Servo output: wheel and shaft, swinging ±60°, 40 mN·m at stall. Heights from the servo's underside, on the output axis.

- Driven 2.89:1 by 9 teeth, module 0.25, 25°, shift +0.45, 4.4 mm away, Z 15.95 to 19.1. Below these a gear reaches within 1.45 of our axis.
- Bearings: 2.53 bore, Z 11 to 14, ledge at 11, 23 N; 4.06 bore, Z 19.6 to 20.4, ceiling 19.6, 24 N. Room between: 7.2 across.
- Stop: a fixed 30° block opposite the pinion, radius 2.55 to 3.75, down to Z 18.05.
- Sensor shaft from below: 1 mm, then 0.9 with a flat 0.25 from centre and a knurl, Z 13.9 to 15.6. It must follow without play.
- On top, from Z 21.4, a cam with a 40-tooth spline, 3.92 / 3.68, seated on our end at 23.2. Its 1.4 mm screw reaches down to 19.85.

200,000 a year.

One acetal moulding does the work of wheel, shaft and stop, so no joint sits between the teeth and the spline. The wheel has 26 teeth, 2.9 mm wide.

The lower bearing sets the hub. It is 2.5 mm across in the bore and 2.6 at the root, just clear of the gear beside it. With 23 N acting 3.7 mm below the wheel, the root sees 23 × 3.7 / 1.73 = 49 MPa, against a yield of 65; a 0.2 mm fillet eases the corner. A 4 mm journal runs above, and a 4.8 mm collar leaves 0.2 mm of float.

Only part of the wheel ever meshes. On the other side its top is cut 1.3 mm deep over 150° between two lugs, which stop on the 30° block at 60° each way. A flat there takes the gate.

A flatted socket clocks the sensor, and its knurl presses out the play. The screw forms its thread in a 1.1 mm pilot.

The model, in CadQuery:

```python
"""Output gear."""

import math
import cadquery as cq

DRAFT = 0.6
LEAD_IN, LEAD_ANGLE = 0.3, 30  # length and slope of the chamfers that lead one piece into another
LEAD_W = LEAD_IN * math.tan(math.radians(LEAD_ANGLE))
PLAY, GAP = 0.12, 0.15  # across a fit that locates no gear; between pieces that pass each other
END_FLOAT, WHEEL_GAP = 0.2, 0.25  # of each stack of gears; between wheels that overlap, more than float and tilt together
KNURL = 0.1
TOWER_TOP = 20.4
EDGE_BREAK = 0.1
WALL = 0.8
DECK_TOP = 11.45
TOWER_CEILING = TOWER_TOP - WALL
TIP_ROOM = 0.55  # beyond the tip of each screw; all form their own thread, over 2 d long, which locks them
STAGES = [(0.2, 9, 26, 0.7), (0.2, 9, 28, 0.7), (0.2, 9, 28, 0.7), (0.2, 9, 28, 1.5), (0.25, 9, 26, 2.9)]
PRESSURE_ANGLE = 25
SHIFTS = [(0.35, -0.35), (0.3, -0.3), (0.3, -0.3), (0.3, -0.3), (0.45, -0.35)]  # of pinion and wheel, in modules; the first and the last leave a rim round the bore
ADDENDA, THINNING = (0.9, 1.05), 0.05  # in modules; contact ratio 1.25 to 1.29, and above 1 with all play and scatter
TIP_CLEARANCE = 0.05
WHEEL_Z = [DECK_TOP + GAP + sum(stage[3] + WHEEL_GAP for stage in STAGES[:k]) for k in range(5)]
OUTPUT_WHEEL_TOP = WHEEL_Z[4] + STAGES[4][3]
GATE_FLAT = 2.8  # on the side of the output gear that never meshes, so that its gate's stub clears the tower
TOWER_BORE = 7.2
POT_SHAFT_D = 1
POT_SHAFT_FLAT = 0.25
POT_SHAFT_TOP = 15.6
POT_END_L = 1.7
POT_END_D = POT_SHAFT_D - KNURL
JOURNAL_D = 4
HUB_D, HUB_ROOT_D, HUB_END, HUB_BORE, HUB_ROOT_R = 2.5, 2.6, 11, 1.1, 0.2
PEDESTAL_TOP = 14
SPLINE_D = 3.9
SPLINE_ROOT_D = 3.66
SPLINE_TEETH = 40
SHAFT_TOP, COLLAR_D = 23.2, 4.8
LUG_R, LUG_ANGLE, LUG_H, STOP_ANGLE, STOP_BLOCK = 3.45, 15, 1.3, 60, 30
POST_TOP = 29.85
SAVER_SCREW_L = 10
SAVER_SCREW_PILOT = 1.1


def polar(radius, angle):
    return radius * math.cos(math.radians(angle)), radius * math.sin(math.radians(angle))


def lean(height, angle=DRAFT):
    """What a drafted face moves in over that height."""
    return abs(height) * math.tan(math.radians(angle))


def level(z):
    return cq.Workplane("XY", origin=(0, 0, z))


def turned(*points):
    """A solid of revolution about Z, from (radius, height) points."""
    return cq.Workplane("XZ").polyline(points).close().revolve(360, (0, 0, 0), (0, 1, 0))


def sector(z, inner, outer, middle, angle):
    start, end = middle - angle / 2, middle + angle / 2
    return (
        level(z)
        .moveTo(*polar(inner, start))
        .threePointArc(polar(inner, middle), polar(inner, end))
        .lineTo(*polar(outer, end))
        .threePointArc(polar(outer, middle), polar(outer, start))
        .close()
    )


def flatted(z, diameter, flat):
    """A circle with a flat that far from its centre, toward +X."""
    radius = diameter / 2
    y = math.sqrt(radius**2 - flat**2)
    return level(z).moveTo(flat, y).threePointArc((-radius, 0), (flat, -y)).close()


def gear_section(z, stage, pinion):
    """Involute teeth of a stage's pinion or wheel, the first of them on +X. Pinions are shifted out and a little topped; wheels are shifted in."""
    own = 0 if pinion else 1
    module, teeth = STAGES[stage][0], STAGES[stage][1 + own]
    shift, addendum, mate = SHIFTS[stage][own], ADDENDA[own], ADDENDA[1 - own]
    pressure = math.radians(PRESSURE_ANGLE)
    base, foot, tip = module * teeth / 2 * math.cos(pressure), module * (teeth / 2 + shift - mate), module * (teeth / 2 + shift + addendum)
    root, flank = foot - TIP_CLEARANCE, max(base, foot)

    def half(radius):
        roll = math.acos(min(base / radius, 1))
        return math.degrees((math.pi / 2 + 2 * shift * math.tan(pressure) - THINNING) / teeth + math.tan(pressure) - pressure - math.tan(roll) + roll)

    section = level(z).moveTo(*polar(foot, -half(foot)))
    for k in range(teeth):
        middle = 360 * k / teeth
        if foot < base:
            section = section.lineTo(*polar(base, middle - half(base)))
        between = (flank + tip) / 2
        section = (
            section.threePointArc(polar(between, middle - half(between)), polar(tip, middle - half(tip)))
            .lineTo(*polar(tip, middle + half(tip)))
            .threePointArc(polar(between, middle + half(between)), polar(flank, middle + half(flank)))
        )
        if foot < base:
            section = section.lineTo(*polar(foot, middle + half(foot)))
        section = section.threePointArc(polar(root, middle + 180 / teeth), polar(foot, middle + 360 / teeth - half(foot)))
    return section.close()


def serrated(z, root_d, crest_d, teeth):
    corners = [(root_d, -0.4), (crest_d, -0.1), (crest_d, 0.1), (root_d, 0.4)]
    return level(z).polyline([polar(d / 2, 360 / teeth * (k + part)) for k in range(teeth) for d, part in corners]).close()


def cored_hole(mouth, end, diameter, drafted=False):
    """The room of a core pin that enters at height mouth, with a lead-in there; the diameter holds at its end."""
    way, radius = math.copysign(1, end - mouth), diameter / 2
    wide = radius + (lean(end - mouth) if drafted else 0)
    return turned((0, mouth), (wide + LEAD_W, mouth), (wide, mouth + way * LEAD_IN), (radius, end), (0, end))


sweep = 2 * STOP_ANGLE + STOP_BLOCK
socket_mouth = POT_SHAFT_TOP - POT_END_L + PLAY

gear = gear_section(WHEEL_Z[4], 4, pinion=False).extrude(STAGES[4][3])
for side in (-1, 1):  # on the side that never meshes, two lugs end the way of the cover's stop
    gear = gear.union(sector(WHEEL_Z[4], COLLAR_D / 2, LUG_R, 180 + side * (sweep + LUG_ANGLE) / 2, LUG_ANGLE).extrude(STAGES[4][3]))
gear = gear.cut(sector(OUTPUT_WHEEL_TOP, COLLAR_D / 2, TOWER_BORE / 2, 180, sweep).extrude(-LUG_H))
gear = gear.cut(cq.Workplane("YZ", origin=(-GATE_FLAT, 0, OUTPUT_WHEEL_TOP)).rect(10, 10).extrude(-5))

gear = gear.union(level(OUTPUT_WHEEL_TOP).circle(COLLAR_D / 2).extrude(TOWER_CEILING - END_FLOAT - OUTPUT_WHEEL_TOP))  # thrust collar
gear = gear.union(level(OUTPUT_WHEEL_TOP).circle(JOURNAL_D / 2).extrude(TOWER_TOP - OUTPUT_WHEEL_TOP))
gear = gear.union(serrated(TOWER_TOP, SPLINE_ROOT_D, SPLINE_D, SPLINE_TEETH).extrude(SHAFT_TOP - TOWER_TOP))

# lead-in of the spline
gear = gear.cut(turned((SPLINE_D / 2 - LEAD_W, SHAFT_TOP), (SPLINE_D / 2 + LEAD_W, SHAFT_TOP - 2 * LEAD_IN), (SPLINE_D / 2 + LEAD_W, SHAFT_TOP)))

# hub, whose end is the lower journal
gear = gear.union(
    turned(
        (0, HUB_END),
        (HUB_D / 2 - LEAD_W, HUB_END),
        (HUB_D / 2, HUB_END + LEAD_IN),
        (HUB_D / 2, PEDESTAL_TOP),
        (HUB_ROOT_D / 2, WHEEL_Z[4]),
        (0, WHEEL_Z[4]),
    )
)
gear = gear.edges(cq.selectors.NearestToPointSelector((0, 0, WHEEL_Z[4]))).fillet(HUB_ROOT_R)

gear = gear.cut(cored_hole(HUB_END, socket_mouth, HUB_BORE, drafted=True))
gear = gear.cut(cored_hole(SHAFT_TOP, POST_TOP - SAVER_SCREW_L - TIP_ROOM, SAVER_SCREW_PILOT))
gear = gear.cut(flatted(socket_mouth, POT_END_D, POT_SHAFT_FLAT).extrude(POT_SHAFT_TOP + GAP - socket_mouth))  # for the potentiometer's shaft
gear = gear.cut(
    turned(
        (0, socket_mouth),
        (HUB_BORE / 2, socket_mouth),
        (POT_SHAFT_FLAT - EDGE_BREAK, socket_mouth + 2 * LEAD_IN),
        (0, socket_mouth + 2 * LEAD_IN),
    )
)

result = gear
```
